- A finger pushes this piece up by 1.8 to release a drone's wing; a spring returns it.
- Datum: the axis of the wing's latch pin, 6 diameter, which passes right through. Depths run inboard from the face on the pod that meets the wing.
- It runs in a channel, 3.3 to 12.2 deep and 16.5 wide, with its ceiling 8.3 above the axis and open below. The surface round the opening is about 15 below the axis.
- It carries a steel catch plate, 12 wide and 1.5 thick, from 4.6 above to 7.6 below the axis, with its outer face 3.5 deep.
- Spring: 5 outside, 8.6 deep, its lower end 4.5 above the axis; 3.4 N at rest, 5 N when pressed.
- A fixed cross pin, 2 diameter, 10.4 below the axis, limits the travel.
- Rain and grit; 400 a year, two per drone.

The finger and the spring load the slider with about 5 N, and the steel plate takes the wing's pull. So a plastic block will do. Printed PA12 slides without grease, and the slots and pockets on three sides come without tooling.

The block is 16 wide and 8.5 thick, which leaves 0.5 and 0.4 of play in the channel. It reaches 20 below the axis, so 4 to 5 stands out as the button, with its lower corners rounded to 3. The pin's slot is 7 wide and 1.8 longer than it is wide, so the pin never touches it.

A second slot, 2.6 x 3.8, rides on the cross pin and stops the travel at exactly 0 and 1.8. The catch plate lies in a pocket 1.5 deep, flush with the face. A round seat, 5.4 wide and 1.5 deep, holds the spring's foot over 1 mm of floor.

CAD program (OpenSCAD, mm):

```openscad
// Latch slider.

$fn = 96;

LATCH_TRAVEL = 1.8;
PIN_D = 6;
// about the pin, from the root face
SLIDER_X = [-12, -3.5];
SLIDER_HALF = 8;
SLIDER_Z = [-20, 6];
CORNER_R = 3;
CATCH_THICK = 1.5;
CATCH_WIDTH = 12;
CATCH_Z = [-7.6, 4.6];
SPRING_X = -8.6;
SPRING_D = 5;
SPRING_Z = 4.5;
STOP_Z = -10.4;
STOP_D = 2;

// A block between two values on each axis.
module slab(x, y, z) {
    translate([x[0], y[0], z[0]])
        cube([x[1] - x[0], y[1] - y[0], z[1] - z[0]]);
}

// The block's outline, with its lower corners rounded.
module outline() {
    hull() {
        for (side = [-1, 1])
            translate([side * (SLIDER_HALF - CORNER_R), SLIDER_Z[0] + CORNER_R])
                circle(r = CORNER_R);
        translate([-SLIDER_HALF, SLIDER_Z[0] + CORNER_R])
            square([2 * SLIDER_HALF, SLIDER_Z[1] - SLIDER_Z[0] - CORNER_R]);
    }
}

module pin_slot() {
    hull()
        for (z = [-LATCH_TRAVEL, 0])
            translate([0, z])
                circle(d = PIN_D + 1);
}

module stop_slot() {
    translate([0, STOP_Z - LATCH_TRAVEL / 2])
        square([STOP_D + 0.6, STOP_D + LATCH_TRAVEL], center = true);
}

difference() {
    translate([SLIDER_X[0], 0, 0])
        rotate([90, 0, 90])
            linear_extrude(SLIDER_X[1] - SLIDER_X[0])
                difference() {
                    outline();
                    pin_slot();
                    stop_slot();
                }

    // catch pocket
    slab([SLIDER_X[1] - CATCH_THICK, 0],
         [-(CATCH_WIDTH + 0.2) / 2, (CATCH_WIDTH + 0.2) / 2],
         [CATCH_Z[0] - 0.1, CATCH_Z[1] + 0.1]);

    // spring seat
    translate([SPRING_X, 0, SPRING_Z])
        cylinder(d = SPRING_D + 0.4, h = 5);
}
```
